The lower body of an instrument turbopump holds the backing vacuum and carries the pump on four M8 screws, 90° apart on a 124 mm circle, even when a jammed rotor twists it with 650 N·m. Above the mounting face it takes, on the axis, an M42 × 1 oil cap and retainer, a Ø36 bearing module up to 36, a Ø44 motor stator from 48, an upper body of Ø124 bore at 61 on four M6 screws at radius 74.5, and Ø124 drag stators at 73; a drive up to 37.5 high surrounds one M8 place and plugs to a Ø12 feedthrough 42 off the axis. Three interchangeable M22 × 1.5 fittings at 34 face the other three sides, with a G1/8 purge inlet at 46 and an M5 earth screw at 48; a fan or water block cools it in 40 °C air, and 1,500 a year are needed.

The drive wants the same room as one mounting screw, so that M8 thread stands in a 16 wide leg that passes through the drive's bay. A jam puts 650 / (4 × 0.062) = 2.6 kN on each screw. Over the leg's 37.5 length that gives 2,600 × 37.5 / 650 mm³ = 150 MPa at its root, against a yield of about 275 MPa for 6061-T6.

The part is turned and milled from wrought stock, because a porous casting could leak. A Ø62 boss keeps a vacuum-tight wall round the bearing and oil cap where the bay is cut away.

All three port seats are alike. Behind each, a Ø17 bore meets a Ø15 duct up to a ring-shaped collector, so any of them can take the backing line. The spigot's groove is 2.3 deep to the upper body's bore, which squeezes a 3 mm O-ring by 0.7. Sawn slots 3.5 wide at 6.5 pitch leave 3 mm cooling fins.

The model, in CadQuery:

```python
"""Base."""

from math import cos, radians, sin
import cadquery as cq

M3 = (3, 0.5)
M4 = (4, 0.7)
M5 = (5, 0.8)
M8 = (8, 1.25)
G18 = (9.728, 0.907)
PORT_THREAD = (22, 1.5)
CAP_THREAD = (42, 1)
PLAY = 0.1
SEAL_DEPTH = 1.15
HEIGHT = 189.5
SEAM = 61
BODY_D = 159.5
FLATS = 145
BOLT_R = 74.5
BOLT_SEAT = 44
CORNERS = (45, 135, 225, 315)
VEE_ANGLE, HEAD_SLOT, HEAD_SLOT_R = 96, 12, 75
MOUNT_R, MOUNT_DEPTH, MOUNTS, LEG_W = 62, 12, (0, 90, 180, 270), 16  # the first is in a leg of the base that passes the drive
SLOT_W, SLOT_PITCH, SLOT_FIRST, SAW_D = 3.5, 6.5, 10.5, 80
DRIVE_X, DRIVE_TOP, BOSS_D, BAY_R = 7, 37.5, 62, 10
PORTS = [(270, -15, 1), (180, 0, 1), (90, 15, -1)]
PORT_Z, PORT_D, PORT_SINK, PORT_SEAL_D, PORT_DEPTH, PORT_HOLES = 34, 28, 3, 26, 16, 15
PORT_BORE = 17
PORT_REACH = 37
DUCT_D = 15
DUCT_R = 44
PURGE_ANGLE, PURGE_R, PURGE_Z, PURGE_WAY = -34, 79.3, 46, (6.5, 60)
GAS_SEAL_D = 13.5
GAS_DEPTH = 10
EARTH_X, EARTH_Z, SHORT_TAP = 24, 48, 10
STACK_D = 112
BORE_D = 124
COLLECTOR_Z, SPIGOT_TOP, BODY_SEAL_Z, BODY_SEAL_ROOT, BODY_SEAL_W = 68, 73, 66, 119.4, 4
DOWEL_D = 3
DOWEL_R = 59
DOWEL_DEPTH = 3
SUPPORT_D = 36
SEAT_Z = 29.5
SUPPORT_TOP = 36
LEDGE_D = 32
BEAM_R = 14.5
SNUB_D = 22
TRAVEL = 0.1
MOTOR_D = 44
MOTOR_Z = 48
MOTOR_FLOOR = 40
DRAIN_D = 2.5
MOTOR_SEAT = MOTOR_D - 0.06
CAP_D = 50
CAP_SEAT = 3.5
CAP_LAND = 44
FEED_X, FEED_Z, FEED_D, FEED_SEAL_D, LEAD_W, LEAD_DEPTH = 42, 53, 12, 16, 8, 6.5
FEED_L = 32
FEED_W = 19
FEED_TAP = 6.5
FEED_SCREWS = [(0, -12), (0, 12)]
LEAD_Z, LEAD_CLIP_X, LEAD_TAP = COLLECTOR_Z - LEAD_DEPTH, 26, 8
P_REACH = 7
CASE_SCREWS = [(15, -50), (15, 50), (62, -16.5)]
BASE_OUT = [(BODY_D, 0, 0.5), (BODY_D, SEAM, 0.6), (BORE_D - PLAY, SEAM), (BORE_D - PLAY, SPIGOT_TOP, 0.5)]
BASE_IN = [(CAP_D + 0.5, 0), (CAP_D + 0.5, CAP_SEAT), (CAP_LAND, CAP_SEAT, 0.6), (CAP_LAND, 10), (CAP_THREAD[0], 10),
           (CAP_THREAD[0], SEAT_Z), (SUPPORT_D, SEAT_Z), (SUPPORT_D, SUPPORT_TOP), (LEDGE_D, SUPPORT_TOP),
           (LEDGE_D - 1, SUPPORT_TOP + TRAVEL), (SNUB_D, SUPPORT_TOP + TRAVEL, 0.5), (SNUB_D, MOTOR_FLOOR), (MOTOR_D - 2, MOTOR_FLOOR), (MOTOR_D - 2, MOTOR_Z),
           (MOTOR_SEAT, MOTOR_Z), (MOTOR_SEAT, COLLECTOR_Z, 0.5), (STACK_D, COLLECTOR_Z), (STACK_D, SPIGOT_TOP)]
BODY_GROOVE = (BODY_SEAL_ROOT, BORE_D, BODY_SEAL_Z - BODY_SEAL_W / 2, BODY_SEAL_W)
BASE_RELIEF = (CAP_THREAD[0] + 0.4, CAP_THREAD[0] - 2, SEAT_Z - 2, 2)


def radial(angle, r, z, shift=0):
    """A place on the side of the pump: z points outward, y up."""
    return cq.Location((0, 0, 0), (0, 0, 1), angle) * cq.Location(cq.Plane.named("YZ", (r, shift, z)))


def under(x, y, z):
    return cq.Location((x, y, z), (1, 0, 0), 180)


def polar(r, angle):
    return r * cos(radians(angle)), r * sin(radians(angle))


PORT_PLACES = [radial(angle, FLATS / 2, PORT_Z, shift) for angle, shift, _ in PORTS]
DUCTS = [radial(angle, DUCT_R, COLLECTOR_Z, shift).toTuple()[0] for angle, shift, _ in PORTS]
PURGE = radial(PURGE_ANGLE, PURGE_R, PURGE_Z)
EARTH = radial(270, FLATS / 2, EARTH_Z, EARTH_X)
FEED = (FEED_X, 0, FEED_Z)
LEAD_SCREW = (LEAD_CLIP_X, P_REACH, LEAD_Z)
SLOTS_X = [(side * (SLOT_FIRST + i * SLOT_PITCH), high, -115, -30) for side, high in ((-1, 18), (1, 13.5)) for i in range(5)]
SLOTS_Y = [(-SLOT_FIRST - i * SLOT_PITCH, 12, *ends) for i in range(1, 5) for ends in ([(-105, -26), (26, 105)] if i < 3 else [(-105, 105)])]


def turned(outside, inside):
    """Revolves an outline of (diameter, z) points; a third number chamfers the corner."""
    outline = outside + inside[::-1]
    corners = [cq.Vector(d / 2, z) for d, z, *_ in outline]
    points = []
    for i, corner in enumerate(corners):
        if len(outline[i]) == 3:
            for neighbour in (corners[i - 1], corners[(i + 1) % len(corners)]):
                point = corner + (neighbour - corner).normalized() * outline[i][2]
                points.append((point.x, point.y))
        else:
            points.append((corner.x, corner.y))
    return cq.Workplane("XZ").polyline(points).close().revolve(360, (0, 0), (0, 1))


def ring(d1, d2, z, height):
    return cq.Workplane("XY", origin=(0, 0, z)).circle(max(d1, d2) / 2).circle(min(d1, d2) / 2).extrude(height)


def drilled(body, places, *bores):
    """Cuts coaxial bores, each (diameter, depth), down from every place."""
    for d, depth in bores:
        drill = cq.Workplane("XY").circle(d / 2).extrude(-depth).val()
        body = body.cut(cq.Workplane("XY").pushPoints(places).eachpoint(lambda place: drill.moved(place)))
    return body


def core_size(thread):
    return round(thread[0] - thread[1], 1)


def tapped(thread, depth):
    return (thread[0], depth), (core_size(thread), depth + 3 * thread[1])


def saw_path(high, start, end):
    """Ends of the saw's centre line for a cooling slot: (along, z)."""
    z = high - SAW_D / 2
    run_out = ((SAW_D / 2) ** 2 - z ** 2) ** 0.5
    return (start + run_out, z), (end - run_out, z)


def drive_bay():
    """The room under the base that the drive takes, round the bearing boss and the leg."""
    boss = cq.Workplane("XY").circle(BOSS_D / 2).extrude(DRIVE_TOP)
    leg = cq.Workplane("XY").center(MOUNT_R + LEG_W, 0).slot2D(3 * LEG_W, LEG_W).extrude(DRIVE_TOP)
    return (
        cq.Workplane("XY", origin=(DRIVE_X, 0, 0))
        .box(BODY_D, BODY_D + 30, DRIVE_TOP, centered=(False, True, False))
        .cut(boss)
        .edges("|Z").edges("<X").filter(lambda e: abs(e.Center().y) < BOSS_D)
        .fillet(BAY_R)
        .cut(leg)
    )


def corner_vee():
    """A corner recess lies half a screw seat outside this triangle."""
    x, y = polar(2 * HEAD_SLOT, VEE_ANGLE / 2)
    return [(HEAD_SLOT_R + x, y), (HEAD_SLOT_R, 0), (HEAD_SLOT_R + x, -y)]


def lead_channel():
    """The channel for the stator's leads and their clip lies half a cutter outside this rectangle."""
    return [(MOTOR_D / 2 - LEAD_W, 0), (FEED_X, 0), (FEED_X, P_REACH), (MOTOR_D / 2 - LEAD_W, P_REACH)]


part = (
    turned(BASE_OUT, BASE_IN)
    .cut(ring(*BODY_GROOVE))
    .cut(ring(*BASE_RELIEF))
    .intersect(cq.Workplane("XY").box(FLATS, FLATS, HEIGHT, centered=(True, True, False)))
    .cut(drive_bay())
)

recess = cq.Workplane("XY").polyline(corner_vee()).close().offset2D(HEAD_SLOT / 2).extrude(DRIVE_TOP)
for angle in CORNERS[1:3]:
    part = part.cut(recess.rotate((0, 0, 0), (0, 0, 1), angle))
part = part.cut(
    cq.Workplane("XY")
    .polarArray(HEAD_SLOT_R + HEAD_SLOT / 2, CORNERS[0], 360, len(CORNERS))
    .slot2D(2 * HEAD_SLOT, HEAD_SLOT)
    .extrude(BOLT_SEAT)
)
part = drilled(part, [(*polar(BOLT_R, angle), SEAM) for angle in CORNERS], (6.6, SEAM - BOLT_SEAT))

for plane, way, slots in (("XZ", -1, SLOTS_X), ("YZ", 1, SLOTS_Y)):
    for across, *sizes in slots:
        start, end = saw_path(*sizes)
        part = part.cut(
            cq.Workplane(plane)
            .workplane(offset=way * across)
            .center((start[0] + end[0]) / 2, end[1])
            .slot2D(end[0] - start[0] + SAW_D, SAW_D)
            .extrude(SLOT_W / 2, both=True)
        )

part = drilled(part, [under(*polar(MOUNT_R, angle), 0) for angle in MOUNTS], *tapped(M8, MOUNT_DEPTH))
part = drilled(part, [under(x, y, DRIVE_TOP) for x, y in CASE_SCREWS], *tapped(M4, SHORT_TAP))
part = drilled(
    part,
    PORT_PLACES,
    (PORT_D, PORT_SINK),
    (PORT_SEAL_D, PORT_SINK + SEAL_DEPTH),
    *tapped(PORT_THREAD, PORT_DEPTH),
    (PORT_BORE, PORT_REACH),
)
part = drilled(
    part,
    [(*polar(DOWEL_R, angle), SPIGOT_TOP) for angle in CORNERS[::2]],
    (DOWEL_D, DOWEL_DEPTH),
    (DOWEL_D - 0.2, DOWEL_DEPTH + 1),
)
part = drilled(part, [(0, side * BEAM_R, MOTOR_FLOOR) for side in (-1, 1)], (DRAIN_D, MOTOR_FLOOR - SUPPORT_TOP))  # oil drains
part = drilled(part, DUCTS, (DUCT_D, COLLECTOR_Z - PORT_Z))
port_screws = [place * cq.Location((side, side * port[2], 0)) for place, port in zip(PORT_PLACES, PORTS) for side in (-PORT_HOLES, PORT_HOLES)]
part = drilled(part, port_screws, *tapped(M4, SHORT_TAP))
part = drilled(part, [EARTH], *tapped(M5, SHORT_TAP))

part = part.cut(cq.Workplane(cq.Plane(PURGE)).box(40, HEIGHT, 5, centered=(True, True, False)))
part = drilled(part, [PURGE], (GAS_SEAL_D, SEAL_DEPTH), *tapped(G18, GAS_DEPTH), PURGE_WAY)

# feedthrough pocket and lead channel
part = part.cut(cq.Workplane("XY", origin=FEED).slot2D(FEED_L + 1, FEED_W + 1, 90).extrude(COLLECTOR_Z - FEED_Z))
part = drilled(part, [FEED], (FEED_SEAL_D, SEAL_DEPTH), (FEED_D, FEED_Z - DRIVE_TOP))
part = drilled(part, [(FEED_X + x, y, FEED_Z) for x, y in FEED_SCREWS], *tapped(M3, FEED_TAP))
part = part.cut(
    cq.Workplane("XY", origin=(0, 0, COLLECTOR_Z))
    .polyline(lead_channel())
    .close()
    .offset2D(LEAD_W / 2)
    .extrude(-LEAD_DEPTH)
)
part = drilled(part, [LEAD_SCREW], *tapped(M3, LEAD_TAP))

result = part
```
